Two gears of a servo turn one above the other at different speeds, 2,700 and 169 rpm, on a common shaft in grease. From the underside of the gearbox floor, a brass bush with a 4.00 mm bore reaches from 0 to 3.0 mm, the gears, also bored 4.00 mm, fill 3.1 to 18.2 mm, and a second such bush in the removable cover starts at 18.3 mm, in a pocket that ends at 22.8 mm. At stall the upper gear pushes sideways with 680 N at 10.9 mm and 280 N at 16.5 mm, roughly the same way. The yearly need is 30,000.

As the gears turn at different speeds, the shaft stands still and both run on it. It has to be fast at one end only: the cover must lift off, so the upper bush just steadies it.

The lowest 2.8 mm is ground to 4.02 mm, a press in the lower bush. The rest is 3.97 mm, which gives the gears 0.03 mm of play and slides into the upper bush. At 22.4 mm long the shaft fills most of that bush and stays off the pocket's floor.

Between the bushes the two pushes leave 360 N at the lower one. Over 7.9 mm that is 2,850 N·mm, and on a section modulus of 6.1 mm³ about 470 MPa. That and the wear call for 16MnCr5, case-hardened and ground. The blank is only a cut length of wire, chamfered at both ends in the header, so nothing is lost as chips.

The model, in CadQuery:

```python
"""Centre shaft."""

import cadquery as cq

DECK_Z = 35
TOP_REBATE = 3.5
FLOOR_Z = DECK_Z - TOP_REBATE
GRIP = 0.02
SHAFT_BORE = 4
RUNNING_PLAY = 0.03
SHAFT_TOP = 53.9
SHAFT_D = SHAFT_BORE - RUNNING_PLAY
SHAFT_SEAT_D = SHAFT_BORE + GRIP
CENTRE_SHAFT_L, SHAFT_SEAT_L = SHAFT_TOP - FLOOR_Z, 2.8
LEAD_IN = 0.3

shaft = (
    cq.Workplane("XY")
    .circle(SHAFT_SEAT_D / 2)
    .extrude(SHAFT_SEAT_L)
    .faces("<Z")
    .chamfer(LEAD_IN)
    .union(
        cq.Workplane("XY", origin=(0, 0, SHAFT_SEAT_L))
        .circle(SHAFT_D / 2)
        .extrude(CENTRE_SHAFT_L - SHAFT_SEAT_L)
        .faces(">Z")
        .chamfer(LEAD_IN)
    )
)

result = shaft
```
